Five stubs carry a track module on the hull, and this one alone fixes where the module sits. Please design it from the outer face of the side rail as datum, distances outward.

The rail is 12.7 mm thick with a 38.3 mm hole, and the stub becomes part of it for good. The module brings a sleeve with a 39 mm bore, from 27.8 to 116.8 mm. Its inner plate faces the rail at 27.4 mm, with a ring shim 1.2 mm thick, 40 x 50 mm, in front of it. Outside, a disc bears on the module at 117.2 mm; its boss reaches in to 108.2. An M16 screw through the disc ends at 84.2 mm and must pull the module against the shim.

If the other stubs slip, this one takes 14 kN of track pull at 72 mm. It lives in mud. Yearly need: 60.

The stub has to be welded in and still locate closely, so it is turned from 50.8 mm bar in weldable S355.

The seat is 38.8 mm, 0.2 under the sleeve's bore: close enough to place the module, loose enough to slide it on. A 2 mm chamfer leads it in. The full bar diameter forms the shoulder, at 26.15 mm, so that the shim fills the gap to the module.

The end stops at 107.2 mm, 1 mm short of the disc's boss, so the screw clamps the module and not the stub. The M16 thread is 34 mm deep and takes 23 mm of screw.

The 38 mm root fills the rail's hole and has a 3 mm chamfer at the back for the weld. There, 14 kN × 72 mm = 1.0 kN m gives about 190 MPa.

The model, in CadQuery:

```python
"""Pilot stub."""

import cadquery as cq

FRAME_T = 7.94
HEAVY_T = 12.7
CUT_PLAY = 0.15  # round a turned piece in a laser-cut hole
RAIL_Y = 640
TRACK_Y = 725
FRAME_IN = 37
FRAME_OUT = FRAME_IN + FRAME_T
STUB_D, STUB_ROOT, STUB_THREAD = 50.8, 38, 34
PILOT_SEAT = 38.8
STUB_SEAT = 35
STUB_SHIM = (STUB_SEAT + 2 * CUT_PLAY, 50, 1.21)
STUB_SHOULDER = TRACK_Y - FRAME_OUT - STUB_SHIM[2] - RAIL_Y - HEAVY_T
DISC_BOSS = (STUB_SEAT, 9)  # stiffens the disc
STUB_END = STUB_SHOULDER + STUB_SHIM[2] + 2 * FRAME_OUT - DISC_BOSS[1] - 1


def half_section(*points):
    """Half the section of a round piece, from (diameter, height) points."""
    return cq.Workplane("XZ").polyline([(d / 2, z) for d, z in points]).close()


def drilled(d, depth, point=0.18):
    """A blind hole with the drill's point, running down from z = 0."""
    section = half_section((0, 0), (d, 0), (d, -depth), (0, -depth - point * d))
    return section.revolve(360, (0, 0, 0), (0, 1, 0))


COARSE = {3: 0.5, 4: 0.7, 5: 0.8, 6: 1, 8: 1.25, 10: 1.5, 12: 1.75, 16: 2}


def tap_drill(d):
    return round(d - COARSE[d] + 0.01, 1)


def drill_depth(d, thread):
    return thread + 2.5 * COARSE[d]


def tapped(d, thread):
    """A blind tapped hole running down from z = 0."""
    return drilled(tap_drill(d), drill_depth(d, thread)).union(
        cq.Workplane("XY").circle(d / 2).extrude(-thread)
    )


STUB_SPIGOT = [(STUB_ROOT - 6, 1 - HEAVY_T), (STUB_ROOT, 4 - HEAVY_T), (STUB_ROOT, 0), (STUB_D, 0)]


def stub_nose(seat):
    return [(seat - 4, STUB_END), (seat, STUB_END - 2), (seat, STUB_SHOULDER), (STUB_D, STUB_SHOULDER)]


def stub(seat):
    return (
        half_section((0, STUB_SPIGOT[0][1]), *STUB_SPIGOT, *reversed(stub_nose(seat)), (0, STUB_END))
        .revolve(360, (0, 0, 0), (0, 1, 0))
        .cut(tapped(16, STUB_THREAD).translate((0, 0, STUB_END)))
    )


result = stub(PILOT_SEAT)
```
